Guard window between a robot's working space and people beside it; the robot could strike it. Carriers pass through its lower part, behind a shutter.

Frame: clear opening 840 x 818 mm, slots 8.2 mm wide and 12.2 mm deep, with gasket. Positions are from its centre, x to the rear, y up:

- carriers and the plate they slide on need 340 x 74 mm, centred at (-200, -273);
- two shutter guides, M5 bolts at x = -408 and 8, y = -276 and -186;
- a shutter cylinder, pushing 50 N, on two M5 bolts: (-211, -93) and (-189, -133) on one side of the machine, (-189, -93) and (-211, -133) on the other;
- two push buttons with 22 mm necks at (-310, 31) and (-310, -39).

People must see in. 60 a year, for both sides of 30 machines.

A possible blow from the robot decides the material: clear polycarbonate, because acrylic would crack from the bolt holes. A 6 mm sheet leaves 1.1 mm on each side for the gasket in the 8.2 mm slot.

The outline is 861.4 x 839.4 mm, so every edge is held 10.7 mm deep. A router cuts outline and openings in one clamping, without tooling.

The carriers' opening is 348 x 80 mm, 4 mm clear at each end and 3 mm above and below. Its corners have a 5 mm radius, since a sharp corner would start a crack.

Bolt holes are 5.5 mm and button holes 22.3 mm. I drill all four cylinder holes in every window, though each side uses only two. One piece then serves left and right.

The model, in FreeCAD:

```python
"""Side window. With the carriers' opening, and holes for its shutter and two buttons."""

import FreeCAD as App
import Part
from FreeCAD import Vector

CLEAR = {3: 3.4, 4: 4.5, 5: 5.5, 6: 6.6, 8: 9.0}  # ISO 273 medium holes


def grid(dx, dy, x=0, y=0):
    """The corners of a rectangle, or the ends of a line."""
    return sorted({(x + i * dx / 2, y + j * dy / 2) for i in (-1, 1) for j in (-1, 1)})


def pad(w, h, r, z0, z1, x=0, y=0):
    """A rectangle with round corners, extruded from z0 to z1."""
    box = Part.makeBox(w, h, z1 - z0, Vector(x - w / 2, y - h / 2, z0))
    return box.makeFillet(r, [e for e in box.Edges if e.BoundBox.ZLength > (z1 - z0) / 2])


def bore(shape, d, z0, z1, spots):
    return shape.cut([Part.makeCylinder(d / 2, z1 - z0, Vector(x, y, z0)) for x, y in spots])


DEPTH = 1000
CELL = 40  # 40 series profile, slot 8
POST_Y = DEPTH / 2 - CELL
SIDE_RAIL = 2 * (POST_Y - CELL)
WAIST_Z = 690
LINTEL_Z = 1548
MULLION = LINTEL_Z - WAIST_Z - CELL
TUCK = 10.7  # a panel's edge in its slot, where a gasket holds it
GLAZING = 6
UPPER_Z = (WAIST_Z + LINTEL_Z) / 2
BUTTON_Y, STOP_Z, RESET_Z, BUTTON_HOLE = -310, 1150, 1080, 22.3  # in both side windows, at hand height
LINE_Y = -200
BELT_Z, FLAT_BELT, WEAR_T = 815, (25, 2), 2
BEAM_Z = BELT_Z - FLAT_BELT[1] - WEAR_T - CELL
TRANSFER = (-45, 83, 340)
TRANSFER_T = 5
OPENING, OPENING_Z = (TRANSFER[2] + 8, 80), BELT_Z - TRANSFER_T - 4  # the carriers' way through the side windows
GATE = (58, 30, 83)
GATE_Z = 821
GATE_STROKE = 60
GATE_SCREWS = [(-11, -CELL / 2), (11, CELL / 2)]
SHUTTER_H = 75
SHUTTER_SCREWS = grid(90, 0, 0, 34)
SHUTTER_GUIDE_Z = GATE_Z + (SHUTTER_H + GATE_STROKE) // 2
SHUTTER_TOP = GATE_Z + SHUTTER_H + GATE_STROKE + GATE[2] + 10  # its cylinder hangs from here
CYLINDER_SCREWS = [(x, z + BEAM_Z - GATE_Z + GATE[2] + 10) for x, z in GATE_SCREWS]


def panel(w, h, t):
    """A panel for a clear opening of w by h, with its edges in the slots."""
    return pad(w + 2 * TUCK, h + 2 * TUCK, 2, 0, t)


guides = [(LINE_Y + k * (OPENING[0] / 2 + y), SHUTTER_GUIDE_Z + z) for k in (-1, 1) for z, y in SHUTTER_SCREWS]
cylinder = [(LINE_Y + k * y, SHUTTER_TOP - z) for k in (-1, 1) for y, z in CYLINDER_SCREWS]
window = panel(SIDE_RAIL, MULLION, GLAZING)
window = window.cut(pad(*OPENING, 5, 0, GLAZING, LINE_Y, OPENING_Z + OPENING[1] / 2 - UPPER_Z))
window = bore(window, CLEAR[5], 0, GLAZING, [(y, z - UPPER_Z) for y, z in guides + cylinder])
window = bore(window, BUTTON_HOLE, 0, GLAZING, [(BUTTON_Y, z - UPPER_Z) for z in (STOP_Z, RESET_Z)])

result = window
Part.show(result)
```
